- Ties a folding chair's leg to a diagonal brace, so that the side cannot flop over.
- Datum: the pivot in the leg. With the chair open, the pivot on the brace is 99.2 mm inward and 45.1 mm down. Both are 6 mm rivets.
- At the leg it runs in a 3.4 mm gap between plastic lugs.
- Open, the corner of a welded seat rail sits 24.1 mm inward and 2.5 mm down, and needs room for its weld.
- Folding swings the link about 94°, until it points up. The leg's flange then lies beside its outer edge from about 50 mm up, 10.3 mm inward of the pivot.
- A 400 N sideways push on the arm puts up to 740 N along the link, in either direction.
- Outdoor use; 20,000 a year.

The gap allows one flat strip, so the link is pierced and blanked from 3 mm S355, then zinc plated and powder coated. Compression sets the thickness: at its narrowest, 11.5 mm, a 3 mm link buckles at about 4,500 N, while 1.5 mm would go at about 560 N, below the load.

The ends are round and 15.5 mm wide. That leaves 4.6 mm beside each 6.3 mm hole, 1.5 thicknesses, which a piercing punch needs. Stress across an eye is 740 / 27.6 = 27 MPa.

Two hollows shape the upper edge. One, 2.5 mm deep and 25 mm from the leg pivot, clears the rail's corner and its weld when open. The other, 4 mm deep at 58 mm, gives room beside the leg's flange when folded. R15 blends join them to the edge.

The part in CadQuery (millimetres):

```python
"""Link."""

import cadquery as cq

LINK_L, LINK_W, LINK_T = 109, 15.5, 3
SCOOP_AT, SCOOP_D, SCOOP_R = 58, 4, 25  # clears the side's swept flange when folded
RELIEF_AT, RELIEF_D, RELIEF_R = 25, 2.5, 15  # clears the rail's corner and its weld when open
PIVOT_HOLE = 6.3

link = (
    cq.Workplane("XY")
    .center(LINK_L / 2, 0)
    .slot2D(LINK_L + LINK_W, LINK_W)
    .extrude(LINK_T / 2, both=True)
)
for at, depth, radius in ((SCOOP_AT, SCOOP_D, SCOOP_R), (RELIEF_AT, RELIEF_D, RELIEF_R)):
    link = link.cut(
        cq.Workplane("XY")
        .moveTo(at, LINK_W / 2 - depth + radius)
        .circle(radius)
        .extrude(LINK_T, both=True)
    )

link = (
    link.edges("|Z")
    .filter(lambda e: 1 < e.Center().x < LINK_L - 1)
    .fillet(RELIEF_R)
    .faces(">Z")
    .workplane(origin=(0, 0, 0))
    .pushPoints([(0, 0), (LINK_L, 0)])
    .hole(PIVOT_HOLE)
)

result = link
```
